The floor of a mobile oil tank is 12 mm plate with a round hole of 400.4 mm, and it needs a rim that a cover can be bolted to from below. Datum: the centre of that hole, at the floor's upper face.

The cover is 400 mm across and 12 mm thick, with eight 13.5 mm holes on a 355 mm circle, the first on the tank's long axis. It comes with M12 × 25 bolts and a nitrile gasket, 1.7 mm thick once squeezed. Fitters reach in to clean the tank and free a 130 mm strainer, so leave at least 270 mm clear. The tank is tested at 0.5 bar, has to run empty through the cover, and must not leak past the bolts. Yearly need: 30.

Oil must neither stand behind the rim nor creep down the bolts. So the ring is 25 mm thick and sits with its top flush with the floor; the extra 13 mm hangs below, where it traps nothing.

The eight M12 holes are blind, from the underside. The bolts reach 25 − 12 − 1.7 = 11.3 mm in, the thread is 14.5 mm deep, and the drill point ends at 21 mm, which leaves almost 4 mm of steel under the oil.

A 300 mm bore gives the fitter's arm room and still leaves 21 mm of sealing face inside the bolt holes. The test pressure asks little: 0.05 MPa over the bolt circle is 4.9 kN, about 0.6 kN a bolt.

It is plasma-cut from S355, which welds to the floor, and the holes are drilled and tapped in a jig after welding.

The model, in build123d:

```python
"""Manhole ring. Its underside lies on z = 0; the brief's datum, at the floor's upper face, is at z = 25."""

import math
from collections import namedtuple
from build123d import *

Thread = namedtuple("Thread", "d pitch core")
Drilled = namedtuple("Drilled", "at along d depth thread tapped", defaults=(None, 0))
M12 = Thread(12, 1.75, 10.2)
UP = (0, 0, 1)


def sin(a):
    return math.sin(math.radians(a))


def cos(a):
    return math.cos(math.radians(a))


def tan(a):
    return math.tan(math.radians(a))


def polar(r, a, origin=(0, 0)):
    return origin[0] + r * cos(a), origin[1] + r * sin(a)


def tapped_blind(at, along, thread, depth, drilled=0):
    return Drilled(at, along, thread.core, drilled or math.ceil(depth + 2 * thread.pitch), thread, depth)


MANHOLE_D = 400
MANHOLE_BORE = 300
MANHOLE_PCD = 355
RING_T = 25
MANHOLE_BOLTS = [polar(MANHOLE_PCD / 2, a) for a in range(0, 360, 45)]
RING_HOLES = [tapped_blind((x, y, 0), UP, M12, 14.5) for x, y in MANHOLE_BOLTS]


def drill(holes):
    """Takes drilled holes, with their points and threads, out of the part in hand."""
    for h in holes:
        mouth = [(h.thread.d / 2, 0), (h.thread.d / 2, h.tapped), (h.d / 2, h.tapped)] if h.thread else [(h.d / 2, 0)]
        section = [(0, 0), *mouth, (h.d / 2, h.depth), (0, h.depth + h.d / 2 / tan(59))]
        tool = Solid.revolve(Face(Wire.make_polygon([(r, 0, z) for r, z in section])), 360, Axis.Z)
        add(tool.moved(Location(Plane(h.at, z_dir=h.along)) * Rot(0, 0, 35)), mode=Mode.SUBTRACT)


d = MANHOLE_D
t = RING_T
cut = [(0, 0, MANHOLE_BORE)]
drilled = RING_HOLES

with BuildPart() as part:
    with BuildSketch():
        Circle(d / 2)
        for x, y, hole in cut:
            with Locations((x, y)):
                Circle(hole / 2, mode=Mode.SUBTRACT)
    extrude(amount=t)
    drill(drilled)

result = part.part
```
